A tractor's plastic body panels are screwed to upright steel hoops. Each screw needs a small seat that joins it to the nearest hoop. There are forty on a tractor, 400 a year, and all should be alike.

- The seat lies parallel to the panel. A rubber cushion 30 mm across is glued on it, centred on an M6 screw that comes from outside.
- Nobody can reach a nut behind it.
- The hoop is plate, 6.35 or 12.7 mm thick, on edge under the seat. Measured along the seat, its middle lies about 25 to 50 mm to one side of the screw.
- The screw may come out a few millimetres below the seat and must not meet the hoop.
- Someone leaning on the panel may press one seat with 500 N.
- Damp and washing water get behind the panels.

At 400 a year a plain laser-cut blank is the right answer: no bends, one hole, and it nests well in offcuts. It is S355, welded to the hoop, then tapped and painted.

The cushion fixes one end. The plate is 32 mm wide and reaches 15 mm past the screw, so the 30 mm rubber rests on steel all round. On the other side it reaches 55 mm, which covers the farthest hoop. One length thus serves every place, and the welder slides it until the screw's place is right.

With no nut behind, the thread is in the plate. At 7.9 mm thick it holds M6 over 1.3 diameters.

The same thickness carries the bending. 500 N at up to 47 mm from the hoop's face is 23.5 Nm. On 32 x 7.9 mm that gives 70 N/mm². The corners are rounded at 6 mm, so that they don't cut hands or leads.

The model, in FreeCAD:

```python
"""Shell pad."""

import FreeCAD as App
import Part
from FreeCAD import Vector

PAD_T = 7.94
PAD_W = 32
PAD_L = 70
PAD_END = 15

corner_radius = 6
holes = [(0, 0, 6)]

pad = Part.makeBox(PAD_L, PAD_W, PAD_T, Vector(-PAD_END, -PAD_W / 2, 0))
upright = [e for e in pad.Edges if e.BoundBox.ZLength > PAD_T / 2]
pad = pad.makeFillet(corner_radius, upright)

for x, y, d in holes:
    pad = pad.cut(Part.makeCylinder(d / 2, PAD_T + 2, Vector(x, y, -1)))

result = pad
Part.show(result)
```
